One part must form a pipette's four setting keys, lift its fill key, and keep spills off the circuit board beneath. Millimetres; heights from the board, y from the front panel's lower edge.

The panel's face is at height 7.5. Its openings are two triangles, 8.9 x 8.7, above and below y 15, and two crescents, 4.4 x 14.1, at x ±10.45. Contact pads lie at (0, 9.7), (0, 20.3) and (±10.45, 15). Round these keys a wall of the panel ends at height 0.65. Its 4.4 bosses reach the board at (±7, 4.6) and (±12.3, 25.3).

The fill key, 23.2 x 8.6, sits at (0, -7) over a switch 4.2 x 3.2 x 2.5. Its 1.6 stem has a shoulder at height 4; the shell round it has a flat land at 4.4. Two ledges of the shell also reach the board, between y 0.6 and 2.6, from x ±12.9 outward.

A display starts at y 28.4. Keys act within 1 mm, at 3 N or less. 10,000 a year.

Separate keys would leave a gap above the board at each one, so a single silicone sheet carries them all. It is compression moulded.

The base is 0.8 mm thick, and the panel's wall squeezes it by 0.15 mm. A rim 4.8 mm high surrounds the fill key and is squeezed 0.4 mm by the shell's land. The panel's 4.4 mm bosses pass through 4.2 mm holes, which grip them.

Each setting key stands 1.2 mm proud of the panel, on a sloping web about 0.5 mm thick that returns it. A stud under the key hangs 0.9 mm above the pads. Its face is printed with conductive carbon ink and bridges them within the 1 mm allowed. I estimate 2 N a press, to be tested.

Over the switch stands a hollow boot, 4.2 mm high. Its 1.5 mm hole grips the fill key's stem, and the shoulder presses it down by 0.2 mm, so it lifts the key.

Shallow channels underneath let air out of the setting keys.

CAD program (build123d, mm):

```python
"""Key mat. Four keys on conical webs, each with its contact stud, and a boot under the pipetting key; the base, whose four holes grip the panel's bosses, keeps liquid off the board."""

import math
from build123d import *

CUT = Mode.SUBTRACT
BOSS = 4.6
KEYS_Y, KEY_PROUD = 15, 1.2
OVAL_Y = -7
KEY_TRAVEL = 0.9
BOARD_TOP = -7.5
BOARD_SCREWS = [(x * side, y) for x, y in ((7, 4.6), (12.3, 25.3)) for side in (-1, 1)]
BOARD_HALF = [(12, -13.2), (14, -8), (14.5, 0), (15.6, 12), (17.3, 22), (17.3, 32.5), (18.8, 35), (18.8, 40), (17.3, 42.5), (17.3, 49), (9.3, 49), (9.3, 53.2)]
BOARD_LEDGES, LEDGE = [(x * side, y) for x, y in ((16.9, 1), (20.1, 30.5)) for side in (-1, 1)], (8, 1.4)  # the screws draw the board onto these and the panel into its seat, so that the shell carries both
PILLS, PILL_D, PILL_T = [(0, KEYS_Y + 5.3), (10.45, KEYS_Y), (0, KEYS_Y - 5.3), (-10.45, KEYS_Y)], 2.5, 0.5  # contact studs under the keys, faced with conductive carbon ink
MAT_T = 0.8
MAT_TOP = 28.3
VENT = (0.8, 0.3)
RIM_Y, RIM, RIM_T, RIM_SQUEEZE, LAND_Z = -6.2, (27, 13.3), 1, 0.4, -3.1  # the mat's wall round the pipetting key, which seals on a land of the shell
BOOT_H = 4.2
KEY_STEM = 1.6


def cone(start, end, d, draft=0.0):
    """A pin, boss or hole of diameter d at its start, widening toward its end."""
    way = Vector(end) - Vector(start)
    if not draft:
        return Solid.make_cylinder(d / 2, way.length, Plane(start, z_dir=way))
    return Solid.make_cone(d / 2, d / 2 + way.length * math.tan(math.radians(draft)), way.length, Plane(start, z_dir=way))


def pad(plane, width, height, depth, draft=0.0, corner=0.0):
    """A rectangular block that stands on a plane and widens away from it."""
    with BuildPart() as block:
        for rise in (0, depth):
            grow = abs(rise) * math.tan(math.radians(draft))
            with BuildSketch(plane.offset(rise)):
                RectangleRounded(width + 2 * grow, height + 2 * grow, corner + grow) if corner else Rectangle(width + 2 * grow, height + 2 * grow)
        loft(ruled=True)
    return block.part


def level(z, y=0, x=0):
    return Plane((x, y, z))


def turned(origin, points):
    """A round body from (radius, height) corners, whose height origin becomes z = 0; a third number rounds the corner."""
    with BuildPart() as body:
        with BuildSketch(Plane.XZ) as section:
            Polygon(*[(r, z - origin) for r, z, *_ in points], align=None)
            for r, z, radius in (p for p in points if len(p) == 3):
                fillet(section.vertices().sort_by_distance((r, z - origin))[0], radius)
        revolve(axis=Axis.Z)
    return body.part


def both_sides(half):
    """The corners of a symmetric outline, from those of its right half."""
    return [*half, *[(-x, y) for x, y in half[::-1]]]


def key_outlines(grow=0.0):
    """Up arrow, right crescent, down arrow and left crescent."""
    with BuildSketch() as arrow:
        Polygon((-5, 2), (5, 2), (0, 11.8), align=None)
        fillet(arrow.vertices(), 1.3)
        if grow:
            offset(amount=grow)
    with BuildSketch() as crescent:
        with BuildLine():
            Line((8.5, -8.3), (8.5, 8.3))
            ThreePointArc((8.5, 8.3), (12.4, 0), (8.5, -8.3))
        make_face()
        fillet(crescent.vertices(), 1)
        if grow:
            offset(amount=grow)
    return [Pos(0, KEYS_Y) * Rot(0, 0, turn) * key.face() for turn in (0, 180) for key in (arrow, crescent)]


shoulder, top, neck = 2.5, KEY_PROUD - BOARD_TOP, KEY_STEM / 2 - 0.05
with BuildPart() as mat:
    with BuildSketch() as base:
        Polygon(*both_sides([*BOARD_HALF[:5], (BOARD_HALF[4][0], MAT_TOP)]), align=None)
        fillet(base.vertices(), 1)
        with Locations(*[(x, y + 0.5) for x, y in BOARD_LEDGES[:2]]):  # notches for the shell's ledges
            RectangleRounded(LEDGE[0] + 0.6, LEDGE[1] + 1.6, 0.5, mode=CUT)
    extrude(amount=MAT_T)
    extrude([Pos(0, 0, shoulder) * key for key in key_outlines()], amount=top - shoulder, dir=(0, 0, 1))
    for key, skirt, hollow, seat in zip(*map(key_outlines, (0, 1.2, -0.4, -0.65))):
        loft([Pos(0, 0, MAT_T) * skirt, Pos(0, 0, shoulder) * key], ruled=True)
        loft([skirt, Pos(0, 0, shoulder - 0.4) * hollow], ruled=True, mode=CUT)
        extrude(Pos(0, 0, KEY_TRAVEL + PILL_T) * seat, amount=shoulder, dir=(0, 0, 1))
    fillet(mat.edges().group_by(Axis.Z)[-1], 0.6)
    add([cone((x, y, KEY_TRAVEL), (x, y, KEY_TRAVEL + PILL_T), PILL_D) for x, y in PILLS])
    with BuildSketch(level(0, RIM_Y)):  # the rim
        SlotOverall(*RIM)
        offset(amount=-RIM_T, mode=CUT)
    extrude(amount=LAND_Z + RIM_SQUEEZE - BOARD_TOP)
    with Locations((0, OVAL_Y)):  # the boot
        add(turned(0, [(0, 0), (3.9, 0), (3.8, 2.1), (1.7, BOOT_H - 0.45), (1.7, BOOT_H), (0, BOOT_H)]))
        add(turned(0, [(0, 0), (3.1, 0), (3.05, 2.05), (1.3, BOOT_H - 0.8), (neck, BOOT_H - 0.8), (neck, BOOT_H), (0, BOOT_H)]), mode=CUT)
    add(pad(level(0, (PILLS[2][1] + MAT_TOP + 1) / 2), VENT[0], MAT_TOP + 1 - PILLS[2][1], VENT[1]), mode=CUT)  # air channels, open at the upper edge
    add(pad(level(0, KEYS_Y), 2 * PILLS[1][0], *VENT), mode=CUT)
    with Locations(*BOARD_SCREWS):  # stretched over the panel's bosses
        Cylinder(BOSS / 2 - 0.2, 2, mode=CUT)

result = mat.part
```
